A robot's forearm rolls on a strain-wave gear, but its weight has to go into a separate bearing. This part links gear, bearing and forearm. Levels are in mm from the gear's output face, forward positive.

- Gear output: 90 across, standing 12 out of its fixed case; eight M5 on a 66 circle, first at 22.5°; a hole for a 4 mm locating pin at radius 33, at 0°.
- Bearing: crossed roller, 100 × 116 × 8, from −6 to +2. Only its inner ring, up to 105 across, may be touched.
- Forearm tube: 100 bore from +2, floor at +7. Its rim pushes the inner ring backward. The M5 screws come through from this side. Its floor has a hole for the same locating pin.
- Ground shims, about 1 mm each, lie against the gear's face and the tube's floor.
- Cables need a 56 bore.
- Carries 96 N·m peak torque and 115 N·m of overhang at rest.
- 1,000 a year.

The load goes from tube to bearing over a very short length, so the hub is a cup that nests over the gear's output. It is turned from hollow C45 bar, drilled and reamed in a jig, and its journal is ground. Steel grows with the bearing ring. Aluminium on a 100 mm seat would grow about 0.04 mm more over 40 °C and overtighten it.

The cup is 90 inside and 11 deep, which centres it on the output. Its journal is 12 long: 8 for the bearing and 4 as a pilot for the tube. Behind the bearing a collar, 105 across and 4 thick, backs the inner ring without reaching the outer one, and stops 2 mm short of the gear's case.

The 5 mm web is clamped between the two shims by the eight M5 screws, which pass through 5.5 holes. The pin is pressed into the web and clocks gear and tube together.

The model, in CadQuery:

```python
"""J4 hub, turned about z, which points forward. The gear's output face, from which the brief counts its levels, lies at z = 218."""

import cadquery as cq

GRIP = 0.02  # interference of the locating pin in the web
CLEARANCE = {3: 3.4, 4: 4.5, 5: 5.5, 6: 6.6, 8: 9, 10: 11}

J4_FACE = 218
J4_OUTPUT_D = 90
J4_BORE = 56
NOSE_BEARING, NOSE_BEARING_BACK, HUB_SHOULDER_D, HUB_FACE = (100, 116, 8), 212, 105, 224
J4_SHIM = 1
HUB_FLOOR = J4_FACE + J4_SHIM
# A pin that clocks a joint: here its middle is pressed into the hub's web, and its ends slide into the gear and the tube.
J4_DOWEL_D, J4_DOWEL_SPOTS = 4, [(33, 0)]

start = NOSE_BEARING_BACK - 4
lead = 0.3
shoulder = HUB_SHOULDER_D / 2
seat = (NOSE_BEARING[0] - 0.02) / 2
recess = J4_OUTPUT_D / 2
bore = J4_BORE / 2

# The (radius, level) points of the turned piece, with its corners broken.
outside = [
    (shoulder - lead, start),
    (shoulder, start + lead),
    (shoulder, NOSE_BEARING_BACK - lead),
    (shoulder - lead, NOSE_BEARING_BACK),
    (seat, NOSE_BEARING_BACK),
    (seat, HUB_FACE - lead),
    (seat - lead, HUB_FACE),
]
inside = [
    (recess + lead, start),
    (recess, start + lead),
    (recess, HUB_FLOOR),
    (bore + lead, HUB_FLOOR),
    (bore, HUB_FLOOR + lead),
    (bore, HUB_FACE - lead),
    (bore + lead, HUB_FACE),
]

hub = (
    cq.Workplane("XZ")
    .polyline(outside + inside[::-1])
    .close()
    .revolve(360, (0, 0, 0), (0, 1, 0))
)

# output screws and J4 dowel
hub = (
    hub.copyWorkplane(cq.Workplane("XY", origin=(0, 0, HUB_FACE)))
    .polarArray(66 / 2, 22.5, 360, 8)
    .hole(CLEARANCE[5])
    .pushPoints(J4_DOWEL_SPOTS)
    .hole(J4_DOWEL_D - GRIP)
)

result = hub
```
